This is the left side post of an outdoor mesh wall panel. It carries a small door and bolts to the next panel. Heights are from its lower end, depths from the front.
- Ends: 20 mm corner cubes, 2,008 mm apart, faces flush with the post. Their ribbed legs, 36 mm long, grip a square bore of 16.7 to 17.3 mm.
- Next panel: M5 bolts right through sideways at 314, 774, 1,234 and 1,694 mm, 10 mm deep, tightened to 2 N m.
- Inner side: hinge leaves for 3.2 mm rivets at 112, 146, 1,262 and 1,296 mm, 10 mm deep. A header's plug at 1,418 mm, 10.5 mm deep, is held by an M4 rivet nut with a 5.9 mm body.
- Rear: a mesh strip for 3.2 mm rivets, six from 1,479 mm at 95 mm pitch, 13 mm from the outer side.
- Load: 200 N, forward or back, at either hinge.
- 500 a year.

The corner cubes settle the section: 20 mm outside to lie flush, and a bore near 17 mm for the legs to grip. That is stock 20 x 20 x 1.5 mm tube, in 6063-T6, sawn to 2,008 mm, drilled in a jig and anodised against the weather.

The bolts to the next panel support it. The lower hinge is the worst place, 185 mm below the lowest bolt. Even with no help from the foot, bending at that bolt is 200 × 185 = 37 N m, or about 58 MPa against a yield near 170 MPa. A thicker wall would only spoil the fit on the legs.

The M5 bolts get 5.5 mm holes through both walls. All other holes pierce one wall: 3.3 mm for the rivets and 6 mm for the rivet nut. The highest rivet hole is 54 mm from the upper end, clear of the 36 mm leg inside.

CAD program (OpenSCAD, mm):

```openscad
// Hinge upright. The origin is the middle of its lower end, with x towards the door and y to the rear: a depth from the front is y + HALF.

$fn = 96;

HEIGHT = 2048;
TUBE = 20;  // stock square tube, and the depth of every member
WALL = 1.5;
EDGE_R = 0.5;
HALF = TUBE / 2;
HEADER_Z = 1438;
MID_Z = HEIGHT / 2;
// for M5 button-head bolts into the next panel or a corner post
JOIN_HOLE = 5.5;
JOIN_PITCH = 460;
JOIN_COUNT = 4;
HINGE_HY = [-17, 17];  // holes along the pin, from the middle
HINGE_INSET = 125;
DOOR_GAP = 4;
DOOR_FOOT = TUBE + DOOR_GAP;
DOOR_TOP = HEADER_Z - HALF - DOOR_GAP;
HINGE_ZS = [DOOR_FOOT + HINGE_INSET, DOOR_TOP - HINGE_INSET];
PLUG_PLAY = 1;
RIVET_NUT_HOLE = 6;
PITCH = 19;
MESH_Z = [for (i = [0 : 107]) 7.5 + PITCH * i];
HEADER_WIRE = 75;  // index of the mesh wire at the doorway's top edge
STRIP_W = 18;
STRIP_ROW = 5;
STRIP_CLEAR = 3;
RIVET_CELLS = 6;
MESH_RIVET_HOLE = 3.3;
LENGTH = HEIGHT - 2 * TUBE;
EPS = 0.01;

// Heights of the rivets: whole cells apart, spread as evenly as that allows.
function strip_holes(wires) =
    let (
        middle = (wires[0] + wires[len(wires) - 1]) / 2,
        cells = len(wires) - 2 - 2 * STRIP_CLEAR,
        gaps = ceil(cells / RIVET_CELLS)
    )
    [for (i = [0 : gaps]) middle - (round(i * cells / gaps) - cells / 2) * PITCH];

// Heights above are from the panel's foot. The upright stands on a corner cube, TUBE high, so that is taken off here.
STRIP_WIRES = [for (i = [HEADER_WIRE : len(MESH_Z) - 1]) MESH_Z[i]];
MESH_SEATS = [for (z = strip_holes(STRIP_WIRES)) [STRIP_W - STRIP_ROW - HALF, z - TUBE]];
HINGE_SEATS = [for (z = HINGE_ZS, up = HINGE_HY) [0, z + up - TUBE]];
PLUG_SEAT = [PLUG_PLAY / 2, HEADER_Z - TUBE];
JOIN_SEATS = [for (i = [0 : JOIN_COUNT - 1]) [0, MID_Z + (i - (JOIN_COUNT - 1) / 2) * JOIN_PITCH - TUBE]];

module tube() {
    linear_extrude(LENGTH)
        difference() {
            offset(r = EDGE_R) offset(delta = -EDGE_R) square(TUBE, center = true);
            square(TUBE - 2 * WALL, center = true);
        }
}

// Holes inwards from the rear face, at [x, z]
module rear_holes(seats, d, depth) {
    for (s = seats)
        translate([s[0], HALF + EPS, s[1]])
            rotate([90, 0, 0])
                cylinder(d = d, h = depth + 2 * EPS);
}

// Holes inwards from the door side, at [y, z]
module side_holes(seats, d, depth) {
    for (s = seats)
        translate([HALF + EPS, s[0], s[1]])
            rotate([0, -90, 0])
                cylinder(d = d, h = depth + 2 * EPS);
}

difference() {
    tube();
    rear_holes(MESH_SEATS, MESH_RIVET_HOLE, WALL);
    side_holes(HINGE_SEATS, MESH_RIVET_HOLE, WALL);
    side_holes([PLUG_SEAT], RIVET_NUT_HOLE, WALL);
    side_holes(JOIN_SEATS, JOIN_HOLE, TUBE);  // through both walls
}
```
